Two links, one on each side, guide the top of a pallet truck's fork frame as it rises 120 mm. Each turns on a 20 mm pin in the chassis and another in the fork frame, 155 mm apart, and swings 23° either side of level. At both pins the supporting plates leave a 30 mm gap. A 45 mm steel tube runs across the truck and ties the two links, so that both forks rise alike; its axis lies between the pins, 58 mm from the chassis one. With a load off centre, the tube carries 0.3 kN m and each pin up to 4 kN. Bushes are the flanged dry type: 23 mm outside, 11.5 mm long with a 1.5 mm flange. Make 400 a year, for indoor use without greasing.

A solid plate suits this link, since the tube's torque enters it between the pins. I choose 25 mm S355, laser-cut. With a bush flange on each face it measures 28 mm, leaving 1 mm each side in the 30 mm gap. Two bushes in each 23 mm eye bear at about 4,000/(20 × 20) = 10 MPa, low for a dry lining.

The outline wraps the three holes: 23 mm radius round the pins, leaving 11.5 mm of steel, and 31 mm round the tube. The tube's hole is 45.25 mm, so it slides in for welding and still leaves a ring of over 8 mm.

Both links are reamed together after the tube is welded in. Any angle between them would tilt the forks permanently, so the eyes are finished last.

The model, in FreeCAD:

```python
"""Guide link. The origin is its pin in the fork frame; the chassis pin lies on +x."""

import math
import FreeCAD as App
import Part
from FreeCAD import Vector

BUSH_OD = 23
LINK_T = 25
LINK_LENGTH = 155
TORSION_TUBE, TORSION_ARM = (45, 5), 58  # ties the guide links, so that both forks rise alike under a load that is off centre
WELD_PLAY = 0.25  # of a plate on a boss or tube


def polar(length, degrees, start=(0, 0)):
    return start[0] + length * math.cos(math.radians(degrees)), start[1] + length * math.sin(math.radians(degrees))


def hull(*circles):
    """The outline round circles (u, v, radius), listed anticlockwise."""
    normals = []
    for a, b in zip(circles, circles[1:] + circles[:1]):
        normals.append(math.degrees(math.atan2(b[1] - a[1], b[0] - a[0]) - math.acos((a[2] - b[2]) / math.dist(a[:2], b[:2]))))
    arcs = []
    for i, circle in enumerate(circles):
        start = normals[i - 1]
        sweep = (normals[i] - start) % 360
        points = [polar(circle[2], start + sweep * part, circle) for part in (0, 0.5, 1)]
        arcs.append([Vector(u, 0, v) for u, v in points])
    edges = []
    for arc, following in zip(arcs, arcs[1:] + arcs[:1]):
        edges.append(Part.Arc(*arc).toShape())
        edges.append(Part.LineSegment(arc[2], following[0]).toShape())
    return Part.Face(Part.Wire(edges))


def holes(diameter, *centres):
    """Cylinders for round holes through the link."""
    return [Part.makeCylinder(diameter / 2, LINK_T + 2, Vector(u, -LINK_T / 2 - 1, v), Vector(0, 1, 0)) for u, v in centres]


tube = (LINK_LENGTH - TORSION_ARM, 0)
outline = hull((0, 0, 23), (*tube, 31), (LINK_LENGTH, 0, 23), (*tube, 31))
link = outline.translated(Vector(0, LINK_T / 2, 0)).extrude(Vector(0, -LINK_T, 0))
link = link.cut(holes(BUSH_OD, (0, 0), (LINK_LENGTH, 0)) + holes(TORSION_TUBE[0] + WELD_PLAY, tube))

result = link
Part.show(result)
```
